The air hose of a therapy glove ends in this part, which a patient or helper pushes into a pump unit and twists to lock. The socket is 8 mm in bore, with two opposite J-slots 2.6 mm wide whose seats are centred 4 mm below its face. The slots reach 11.5 mm across, and the bore is smooth from 8 to 16 mm deep. An O-ring of 5.5 by 1.5 mm seals there. A separate nose ring, 7.7 mm outside and 2.7 mm long, closes the ring's groove at the far end. It has a 4.7 mm bore and a recess of 5.5 by 0.6 mm in its end face. The TPU hose is 4 mm in bore and 6 mm outside, and a crimped band 3 mm wide holds it. The air changes between 1.4 bar of pressure and 0.8 bar of suction, a tug may reach 50 N, and 20,000 are needed a year.

A weak hand must turn it. Outside the socket it is a 12 mm grip with four ribs, but these run round it, so they help a pull and not the twist, for which they alone would be as good as smooth. So the grip has two wings in the lugs' plane, 20 mm across and 2 mm thick, for finger and thumb to push on. They end 0.8 mm short of the grip's two ends, clear of the socket's face and of the hose's band. The spigot is 7.7 mm in diameter and 14 mm long with its nose on. All but the nose is one acetal moulding.

Two 2.4 mm lugs, 11 mm across, carry the tug: 50 N over 2 x 4.5 mm² is 5.5 MPa in shear. Air adds only 0.14 x π x 4² = 7 N, which also seats them in the slots. Suction draws the plug in with 0.08 x π x 4² = 4 N and may lift them off their seats; the plug then comes free only if it is also turned.

The lugs stand 5 mm from the shoulder. At 4 mm they could not drop into the slots' hooks: the shoulder would meet the socket's face with the lugs just level with the seats, which leaves them no way under the hooks' lips. At 5 mm they can pass the seats by 1 mm. Once they are seated, the shoulder stands 1 mm off the face, and the O-ring lies 9.3 mm deep, still in the smooth bore.

The O-ring's land is 5.6 mm in diameter, which leaves 1.2 mm to the socket's wall and squeezes the 1.5 mm cord by 20%. A groove moulded whole would carry a parting line across the seal. So the land is open toward the tip and forms in an unsplit sleeve. The nose then slides on a 4.6 mm pilot, whose end is staked into the recess.

The hose's barb has a 4.9 mm crest. Behind it, 3.5 mm of plain stem gives the 3 mm band its place. The bore is 2.4 mm.

CAD program (CadQuery, mm):

```python
"""Hose plug. Pushed into the pump unit's socket and twisted; the air's 7 N seat its lugs, which bear 200 N, in the hooks of the slots. The hose ends at x = 0"""

import cadquery as cq

NECK_BORE_R = 2.6
HOSE_BORE_R = 2
BARB_L = 6.5
BARB_CONE = 3
STEM_GRIP = 0.25
BARB_GRIP = 0.45
NECK_GRIP = 0.4
BARB_LEAD, LEAD_L = 0.2, 0.7  # each tip starts 0.4 under the bore that it enters, and leads in at 30 degrees or less
HOSE_PORT_R = 1.2
GRIP_R, GRIP_RIBS, GRIP_RIB_T, GRIP_PITCH, SPIGOT_R, SPIGOT_L = 6, 4, 1.6, 3.2, 3.85, 14  # for the pump unit's 8 mm bayonet socket
WING_SPAN, WING_T, WING_R = 20, 2, 3  # two wings in the lugs' plane, for finger and thumb to turn it by; their corners' radius
BAYONET_D, BAYONET_SPAN, BAYONET_DEPTH = 2.4, 11, 5  # two lugs, that far from the shoulder, for its J-slots of 2.6 mm: they pass the seats, 4 mm deep, by 1 mm
GROOVE_R = 2.8
GROOVE_W = 2
GROOVE_X = -21.5
PILOT_R = 2.3
PILOT_LEAD = 0.2
STAKE_R = 2.75
STAKE_L = 0.6
STAKE_PROUD = 0.4


def barb(x, way, bore_r, length=BARB_L, cone=BARB_CONE):
    """The outline of a barb for a tube of that bore, from its shoulder at x to its tip."""
    crest, tip = x + way * (length - cone), x + way * length
    if bore_r == NECK_BORE_R:
        flank = [(crest, bore_r + NECK_GRIP)]
    else:  # the small barbs keep their wall up to a short, steeper tip
        flank = [(crest, bore_r + BARB_GRIP), (tip - way * LEAD_L, bore_r + BARB_LEAD)]
    return [(x, bore_r + STEM_GRIP), (crest, bore_r + STEM_GRIP), *flank, (tip, bore_r - BARB_LEAD)]


def turned(outline):
    """A solid of revolution about X, inside the outline (x, radius)."""
    points = [(outline[0][0], 0), *outline, (outline[-1][0], 0)]
    return cq.Workplane("XY").polyline(points).close().revolve(360, (0, 0, 0), (1, 0, 0))


GRIP_L = (GRIP_RIBS - 1) * GRIP_PITCH + GRIP_RIB_T
PLUG_END, PILOT_ROOT = -GRIP_L - SPIGOT_L, GROOVE_X - GROOVE_W / 2
staked = True  # as assembled; False gives the plug as moulded, its pilot without a head and 0.4 mm proud of the nose

head = [(PLUG_END, STAKE_R), (PLUG_END + STAKE_L, STAKE_R), (PLUG_END + STAKE_L, PILOT_R)]
lead = [(PLUG_END - STAKE_PROUD, PILOT_R - PILOT_LEAD), (PLUG_END - STAKE_PROUD + 2 * PILOT_LEAD, PILOT_R)]
pilot = [*(head if staked else lead), (PILOT_ROOT, PILOT_R)]
land = [(PILOT_ROOT, GROOVE_R), (PILOT_ROOT + GROOVE_W, GROOVE_R), (PILOT_ROOT + GROOVE_W, SPIGOT_R)]
ribs = [p for k in range(GRIP_RIBS) for x in (k * GRIP_PITCH - GRIP_L,) for p in ((x, SPIGOT_R), (x + 0.1, GRIP_R), (x + GRIP_RIB_T - 0.1, GRIP_R), (x + GRIP_RIB_T, SPIGOT_R))]

lugs = (
    cq.Workplane("XZ", origin=(-GRIP_L - BAYONET_DEPTH, 0, 0))
    .cylinder(BAYONET_SPAN, BAYONET_D / 2)
    .faces("|Y")
    .chamfer(0.3)
)
# the wings, from the middle of the first rib to that of the last
wings = (
    cq.Workplane("XY", origin=(-GRIP_L / 2, 0, 0))
    .box(GRIP_L - GRIP_RIB_T, WING_SPAN, WING_T)
    .edges("|Z")
    .fillet(WING_R)
)
port = cq.Workplane("YZ").cylinder(-4 * PLUG_END, HOSE_PORT_R)

result = (
    turned([*pilot, *land, *ribs, *barb(0, 1, HOSE_BORE_R)])
    .union(lugs)
    .union(wings)
    .cut(port)
)
```
